A box that projects 520 mm from a loader's tower hangs on two of these rails, one 74 mm above the other, between posts 341 mm apart. The box weighs about 20 kg, and a person may lean on its front edge with 450 N. Each rail takes two M6 screws from the front at mid-height, 23 mm from the left post and 12 mm from the right one. A 1.5 mm sheet lies flat over the front face and has a 9 mm hole at each screw. Behind the sheet there are 34.5 mm before a lifting conveyor passes. With two per machine, 400 are needed a year, for indoor use.

Leaning on the box gives 450 x 0.52 + 196 x 0.26 = 285 N m. Over 74 mm that pulls the upper rail with 3.9 kN, or 1.9 kN at each screw. The screws sit close to the posts, so the bending is only about 43 N m. Square tube of 30 mm with a 3 mm wall has a modulus of about 1.9 cm³ at its nut holes and sees some 22 MPa. It also leaves 4.5 mm to the conveyor behind.

The rail is S235, sawn to 341 mm to fit between the posts and be welded to them. Three millimetres of wall give only three threads, so M6 rivet nuts go into 9.1 mm holes in the front wall. An 0.8 mm countersink sinks their heads flush. The sheet then lies flat, and its 9 mm holes are smaller than the 10.7 mm heads, so it holds the nuts in.

The part in CadQuery (millimetres):

```python
"""Front sill."""

import cadquery as cq

SIDES = (-1, 1)
RIVET_NUT, RIVET_SINK = {4: (6.1, 10.5, 5), 5: (7.1, 11.5, 6), 6: (9.1, 13, 6.5)}, 0.8  # for tube walls: hole, length and thread as set; depth of the head
TOWER_W = 508
COLUMN_W = 137
POST, TUBE_WALL, TUBE_R = 30, 3, 4
WINDOW_W = TOWER_W - POST - COLUMN_W
BOX_X = 313
BOX_SCREW_X = 153  # into the sills


def box_tube(plane, w, h, length):
    outer = cq.Workplane(plane).rect(w, h).extrude(length).edges("|X").fillet(TUBE_R)
    inner = (
        cq.Workplane(plane)
        .rect(w - 2 * TUBE_WALL, h - 2 * TUBE_WALL)
        .extrude(length)
        .edges("|X")
        .fillet(TUBE_R - TUBE_WALL)
    )
    return outer.cut(inner)


def nut_seats(tube, wall, points, size):
    """Countersunk holes for rivet nuts, in one wall of a tube."""
    hole = RIVET_NUT[size][0]
    return (
        tube.copyWorkplane(wall)
        .pushPoints(points)
        .cskHole(hole, hole + 2 * RIVET_SINK, 90, depth=TUBE_WALL)
    )


sill = box_tube("YZ", POST, POST, WINDOW_W)
sill = nut_seats(
    sill,
    cq.Workplane("XZ", origin=(0, -POST / 2, 0)),
    [(BOX_X + s * BOX_SCREW_X - COLUMN_W, 0) for s in SIDES],
    6,
)

result = sill
```
